A red stop button on a mower's deck is pushed up by a spring and must be kept from coming off. From the button's centre and the deck as z = 0, its body at the foot runs from x = -28 to 30 and y = ±37; a flange stands out 2.5 mm all round, with its top at z = 6.5 at rest. Behind it, at x = 44, two 4.6 mm trunnions lie in open saddles with their tops at z = 6.3, out to y = ±32. The deck has holes for 2.9 mm screws at y = ±49, and two drain grooves at y = ±20 that lead from x = 42 out to the rear. A keypad begins at x = -40. Sun, rain and a hard slap of 200 N, which the deck itself takes, are normal. We build 30,000 a year.

One frame can do both jobs: stop the flange and close the saddles. Its lip lies at z = 6.5, so the button rests against it, and the trunnions have 0.2 mm under it, free to rock but unable to climb out.

The lip is 2.5 mm thick and leaves 0.7 mm round the button's body, so it covers about 1.8 mm of the flange. The frame runs back past the trunnions and has walls 2.4 mm thick at the foot, stiffened by the lip. In front it ends at x = -33.6, clear of the keypad.

It only resists the spring, as the slap goes down into the deck. Two ears with one screw each are enough. ASA keeps its colour and toughness in the sun. The outside leans 3 degrees, and the part draws straight off its core.

The part in OpenSCAD (millimetres):

```openscad
// Stop collar. x and y count from the button's centre, z from the ground: the deck is at z = 184.

$fn = 96;
eps = 0.01;

DRAFT = 1.0;
CLEAR_3 = 3.3;
DECK_Z = 184;
STOP_Z = 188;
STOP_WALL = 2.4;
STOP_BASE = [[-28, 37, 5], [30, 37, 7]];  // left and right corner: x, y, radius
STOP_FLANGE = 2.5;
COLLAR_OUT = 5.6;
COLLAR_SCREW_Y = 49;
STOP_PIVOT = 44;
COLLAR_PLAN = [STOP_BASE[0], [STOP_PIVOT + 2, STOP_BASE[1][1], STOP_BASE[1][2]]];
TAB_H = 2.5;

lip = STOP_Z + STOP_FLANGE;

function lean(height, angle = DRAFT) = abs(height) * tan(angle);

// The upper end of a drafted corner's profile, rounded by ease.
function top_edge(r, z0, z1, angle, ease) =
    ease == 0
    ? [[r - lean(z1 - z0, angle), z1]]
    : let (u = r - lean(z1 - ease - z0, angle) - ease / cos(angle), steps = 12)
      [for (k = [0:steps])
          let (t = angle + (90 - angle) * k / steps)
          [u + ease * cos(t), z1 - ease + ease * sin(t)]];

// A plan that narrows by the draft from z0 to z1, with its top edges rounded by ease.
module drafted(half, z0, z1, grow = 0, angle = DRAFT, ease = 0) {
    hull()
        for (c = half, side = [-1, 1])
            translate([c[0] - sign(c[0]) * c[2], side * (c[1] - c[2]), 0])
                rotate_extrude()
                    polygon(concat(
                        [[0, z0], [c[2] + grow, z0]],
                        top_edge(c[2] + grow, z0, z1, angle, ease),
                        [[0, z1]]
                    ));
}

// A screw tab along +x, square at the collar and rounded at its free end.
module tab() {
    hull() {
        for (side = [-1, 1])
            translate([-8 + 1, side * (5 - 1), DECK_Z])
                rotate([0, 0, 45])
                    cylinder(h = TAB_H, r1 = sqrt(2), r2 = (1 - lean(TAB_H)) * sqrt(2), $fn = 4);
        drafted([[5, 5, 4.5]], DECK_Z, DECK_Z + TAB_H);
    }
}

module screw_hole() {
    translate([0, 0, DECK_Z - eps])
        cylinder(
            h = TAB_H + 2 * eps,
            r1 = CLEAR_3 / 2 - lean(TAB_H + eps),
            r2 = CLEAR_3 / 2 + lean(eps)
        );
}

module collar() {
    difference() {
        union() {
            drafted(COLLAR_PLAN, DECK_Z, lip + STOP_FLANGE, COLLAR_OUT, 3);
            for (side = [-1, 1])
                translate([0, side * COLLAR_SCREW_Y, 0])
                    rotate([0, 0, side * 90])
                        tab();
        }
        for (side = [-1, 1])
            translate([0, side * COLLAR_SCREW_Y, 0])
                screw_hole();
        drafted(COLLAR_PLAN, DECK_Z - eps, lip, 3.2 + lean(eps), ease = STOP_WALL / 4);
        drafted(STOP_BASE, lip - eps, lip + STOP_FLANGE + eps, 0.7 + lean(eps));
    }
}

collar();
```
